A rack shelf's tray hangs between two of these, one a side. Each is screwed to a front post and guides a sliding rear rail that reaches the rear post. 8,000 are needed a year, half for each side.

Positions are from the rack's centreline, the front post's front face and the unit's mid-height.

- Front post: edge 225 mm out, 3 mm thick; M6 x 16 screws in cage nuts 232.55 mm out, 15.875 mm above and below.
- Room in front of the post: 241.5 mm out, 22.2 mm up and down.
- Tray: wall face 221 mm out; flange underside 20.3 mm up; M5 screws 110, 330 and 545 mm back, at mid-height.
- Rear rail: a channel 36.2 mm high and 11.5 mm deep, its 1.5 mm web against this part and its open side outward. Pushed in, its flanges run from 134.5 to 643.5 mm back; it slides out 170 mm and must not tip out sideways.
- Load: 392 N from the tray, with the rear post's rear face anywhere from 659 to 829 mm back.
- Earth bond: from the tray through the front M5 screw and its toothed flange nut, which sits on this part's web, and on through this part's ear to the front post.

The rear rail has to slide yet stay captive, which suggests a channel with lips. It is 1.5 mm S355MC, blanked and pierced in one stroke, press braked and powder coated. Two places stay bare for the earth bond: a land 11 mm across under the front M5 nut, and the ear's seat on the post.

- The web is 1.5 mm thick. With the rear rail's web it ends 224 mm out, inside the post's edge.
- At 40.6 mm high it fits under the tray's flange and leaves the rear rail 0.7 mm above and below. The 7 mm lips hold that rail in.
- An M6 x 16 screw reaches 14.5 mm past the ear, so the flanges start 15.5 mm behind it, slanted up to full depth.
- Round reliefs let ear and flanges bend separately. The neck keeps 33.6 mm of height: with both ends held rigidly and the whole load at mid-span, 392 x 830 / 8 = 40.7 N·m gives about 144 MPa, with twist from the sagging deck on top.
- At the back only the web runs on, so the flanges stay clear of the rear post.
- Everything is symmetric about mid-height, so one blank serves both sides.

The part in FreeCAD (millimetres):

```python
"""Front rail. Symmetric about its middle height: turned over, it serves the other side.

x runs outward from the tray's wall face, 221 mm from the rack's centreline.
y runs back from 2.5 mm behind the front post's front face, z up from mid-height.
"""

import FreeCAD as App
import Part
from FreeCAD import Vector
from math import pi, sqrt

T = 1.5  # sheet, all pieces
R = 1.5  # inside radius of every bend, as a 9 mm vee gives it
BEND = R + T  # outside radius
K = 0.38  # share of the thickness at which a bend keeps its length
ALLOWANCE = pi / 2 * (R + K * T)  # flat length of a square bend
PANEL_W = 482.6
PANEL_H = 43.6
RACK_HOLES_X = 465.1
RACK_HOLES_Z = 31.75
EAR_HOLE_L = 11
EAR_HOLE_W = 7
EAR_CORNER = 2.5
POST_ROOM = 15.5
NECK_L = T + POST_ROOM  # from an ear's face to the rails' flanges
NECK_H = PANEL_H - 2 * EAR_CORNER  # at an ear's bend
NOTCH_R = 7.5  # round relief between an ear's bend and its rail's flanges
NOTCH_DEEP = 0.5  # past the flanges' bends
DEPTH = 662  # over the ears, rails pushed in
TRAY_W = 442
TRAY_L = 655
TRAY_H = PANEL_H
SCREW_HOLE = 6  # takes up the scatter of two bends and the coat
SCREW_PITCH = 215
SCREW_KEY = 5  # the front screws stand so much further forward, and a tray turned end for end misses its holes
SCREW_YS = [TRAY_L / 2 - SCREW_PITCH - SCREW_KEY, TRAY_L / 2, TRAY_L / 2 + SCREW_PITCH]
FRONT_X = TRAY_W / 2  # back of its web
FRONT_FACE = -4  # y of its ear's face
FRONT_START = FRONT_FACE + NECK_L  # of its flanges
FRONT_END = 657  # of its web, behind the rear ear
FRONT_H = TRAY_H - 2 * T
FRONT_W = 15.5
FRONT_TAPER_W = 9  # the flanges start this wide, and run aslant to the lips
LIP_H = 7
LIP_START = 23
LIP_TAPER_L = 7
END_CORNER = 2  # on the rear ends of the lips and the web, which hands meet
REAR_FACE = FRONT_FACE + DEPTH
REAR_END = REAR_FACE - NECK_L  # of the flanges of both rails


def notch_half(rise):
    """Half the width of a neck's relief, so far above its root."""
    return sqrt(rise * (2 * NOTCH_R - rise))


def edges_at(shape, y, x=None):
    """The edges whose middles lie at y, and at x if given."""
    return [
        edge
        for edge in shape.Edges
        if abs(edge.CenterOfMass.y - y) < 1e-4 and (x is None or abs(edge.CenterOfMass.x - x) < 1e-4)
    ]


def prism(points, direction):
    """The polygon through the points, extruded."""
    return Part.Face(Part.makePolygon(points + points[:1])).extrude(direction)


def rounded_box(x, y, dx, dy, dz, radius):
    """A box from x and y on, centred in height, its edges along y rounded."""
    box = Part.makeBox(dx, dy, dz, Vector(x, y, -dz / 2))
    return box.makeFillet(radius, edges_at(box, y=y + dy / 2))


def bent_tube(start, end):
    """The rail's section, still closed between the lips, from one y to another."""
    outside = rounded_box(0, start, FRONT_W, end - start, FRONT_H, BEND)
    inside = rounded_box(T, start, FRONT_W - 2 * T, end - start, FRONT_H - 2 * T, R)
    return outside.cut(inside)


lip, web = FRONT_H / 2 - LIP_H, FRONT_H / 2 - BEND
tip = PANEL_W / 2 - FRONT_X
notch = FRONT_START - notch_half(NOTCH_DEEP + ALLOWANCE)
run_out = notch + notch_half(NOTCH_DEEP)

# neck, with its two round reliefs
ear = prism(
    [
        Vector(x, y, -NECK_H / 2)
        for x, y in [
            (0, run_out),
            (0, FRONT_FACE),
            (tip / 2, FRONT_FACE),
            (tip / 2, FRONT_FACE + T),
            (T, FRONT_FACE + T),
            (T, run_out),
        ]
    ],
    Vector(0, 0, NECK_H),
)
ear = ear.makeFillet(BEND, edges_at(ear, x=0, y=FRONT_FACE))
ear = ear.makeFillet(R, edges_at(ear, x=T, y=FRONT_FACE + T))
relief = Part.makeCylinder(NOTCH_R, T, Vector(0, notch, web - NOTCH_DEEP + NOTCH_R), Vector(1, 0, 0))
ear = ear.cut([relief, relief.mirror(Vector(0, 0, 0), Vector(0, 0, 1))])

# the reliefs run on round the flanges' bends
sections = []
for angle in range(0, 91, 15):
    place = App.Placement(Vector(BEND, notch, web), App.Rotation(Vector(0, 1, 0), angle))
    half = notch_half(NOTCH_DEEP + ALLOWANCE * angle / 90)
    near, far = -R - T / 2 + T, -R - T / 2 - T
    corners = [(far, -half), (near, -half), (near, half), (far, half), (far, -half)]
    sections.append(Part.makePolygon([place.multVec(Vector(x, y, 0)) for x, y in corners]))
relief = Part.makeLoft(sections, True, False)
bend_reliefs = [relief, relief.mirror(Vector(0, 0, 0), Vector(0, 0, 1))]
ear = ear.cut(bend_reliefs)

# ear
ear = ear.fuse(rounded_box(BEND, FRONT_FACE, tip - BEND, T, PANEL_H, EAR_CORNER)).removeSplitter()
r = EAR_HOLE_W / 2
run = EAR_HOLE_L / 2 - r
outline = Part.Wire(
    [
        Part.LineSegment(Vector(-run, 0, -r), Vector(run, 0, -r)).toShape(),
        Part.Arc(Vector(run, 0, -r), Vector(run + r, 0, 0), Vector(run, 0, r)).toShape(),
        Part.LineSegment(Vector(run, 0, r), Vector(-run, 0, r)).toShape(),
        Part.Arc(Vector(-run, 0, r), Vector(-run - r, 0, 0), Vector(-run, 0, -r)).toShape(),
    ]
)
slot = Part.Face(outline).extrude(Vector(0, T, 0))
ear = ear.cut(
    [slot.translated(Vector(RACK_HOLES_X / 2 - FRONT_X, FRONT_FACE, s * RACK_HOLES_Z / 2)) for s in (1, -1)]
)

# channel, open between its lips
rail = bent_tube(run_out, REAR_END).cut(
    Part.makeBox(T, REAR_END - run_out, 2 * lip, Vector(FRONT_W - T, run_out, -lip))
)
rail = rail.makeFillet(END_CORNER, edges_at(rail, x=FRONT_W - T / 2, y=REAR_END))

# the web runs on behind the rear rail's neck
tail = Part.makeBox(T, FRONT_END - REAR_END, 2 * web, Vector(0, REAR_END, -web))
rail = rail.fuse(tail.makeFillet(END_CORNER, edges_at(tail, x=T / 2, y=FRONT_END)))

# slanted start of the flanges, with only their bends in front of it
rail = rail.cut(
    prism(
        [
            Vector(x, y, -FRONT_H / 2)
            for x, y in [
                (BEND, run_out),
                (FRONT_W, run_out),
                (FRONT_W, LIP_START),
                (FRONT_W - BEND, LIP_START),
                (FRONT_TAPER_W, FRONT_START),
                (BEND, FRONT_START),
            ]
        ],
        Vector(0, 0, FRONT_H),
    )
)

# slanted start of the lips
end = LIP_START + LIP_TAPER_L
rail = rail.cut(
    prism(
        [Vector(FRONT_W, y, z) for y, z in [(LIP_START, -web), (end, -lip), (end, lip), (LIP_START, web)]],
        Vector(-T, 0, 0),
    )
)

rail = rail.cut(bend_reliefs).fuse(ear).removeSplitter()

# screw holes
rail = rail.cut([Part.makeCylinder(SCREW_HOLE / 2, T, Vector(0, y, 0), Vector(1, 0, 0)) for y in SCREW_YS])

result = rail
Part.show(result)
```
